Between a laser welding head and its copper nozzle we need a rigid link that the beam and the shielding gas pass through.

Datum: the head's front face, measuring along the beam. The head has an M20 × 1.5 thread, 14 mm deep, on the beam's axis. The nozzle has an M14 × 1 male thread, 9 long, behind a shoulder that must seat at 202 mm; its tip is then at 238. The beam needs at least 12 mm clear all the way to the nozzle's thread. Argon flows at 0.2 bar.

Keep it slim toward the nozzle, so that the robot can weld in corners. Spatter and heat come from the weld. Operators change nozzles often, and somebody will bump the tip: allow 50 N sideways. 300 a year.

The tube has to stay straight and survive spatter, heat and frequent nozzle changes. Stainless 303 does that without a coating that could burn off, and it machines easily. Passivating restores its surface after turning.

A 13 mm bore clears the beam. Outside, 19 mm leaves a 3 mm wall, and still 2.5 round the M14 thread at the tip, while staying slim.

At the head end a collar, 32 mm across and 14 long, seats on the face and gives the fingers a grip. Ahead of it the tube steps to 28 and tapers to 19. The M20 thread is 12 long, short of the head's 14, so the collar seats first.

The weakest place is the thread's relief, 17.7 mm outside. There 50 N on the tip gives about 50 × 240 / 386 = 31 MPa, far below yield.

The model, in FreeCAD:

```python
"""Nozzle tube. z runs along the beam from the nozzle's tip, so the head's front face, the brief's datum, lies at z = -238."""

import FreeCAD as App
import Part
from FreeCAD import Vector

HEAD_NOSE = -238
NOZZLE_TUBE_D, NOZZLE_LENGTH = 19, 36

NOZZLE_THREAD = (14, 1, 9)
TUBE_RELIEF = (17.7, HEAD_NOSE - 3, HEAD_NOSE)

# (radius, z), with the 1 mm chamfers, the thread relief and the thread's bore drawn in
NOZZLE_TUBE = [
    (6.5, HEAD_NOSE - 11),
    (7.5, HEAD_NOSE - 12),
    (9, HEAD_NOSE - 12),
    (10, HEAD_NOSE - 11),
    (10, TUBE_RELIEF[1]),
    (TUBE_RELIEF[0] / 2, TUBE_RELIEF[1]),
    (TUBE_RELIEF[0] / 2, TUBE_RELIEF[2]),
    (15, HEAD_NOSE),
    (16, HEAD_NOSE + 1),
    (16, HEAD_NOSE + 14),
    (14, HEAD_NOSE + 16),
    (14, HEAD_NOSE + 29),
    (NOZZLE_TUBE_D / 2, HEAD_NOSE + 33),
    (NOZZLE_TUBE_D / 2, -NOZZLE_LENGTH - 1),
    (NOZZLE_TUBE_D / 2 - 1, -NOZZLE_LENGTH),
    (7.5, -NOZZLE_LENGTH),
    (NOZZLE_THREAD[0] / 2, -NOZZLE_LENGTH - 0.5),
    (NOZZLE_THREAD[0] / 2, -NOZZLE_LENGTH - 12),
    (6.5, -NOZZLE_LENGTH - 12),
]

points = [Vector(r, 0, z) for r, z in NOZZLE_TUBE]
profile = Part.Face(Part.makePolygon(points + points[:1]))

result = profile.revolve(Vector(0, 0, 0), Vector(0, 0, 1), 360)
Part.show(result)
```
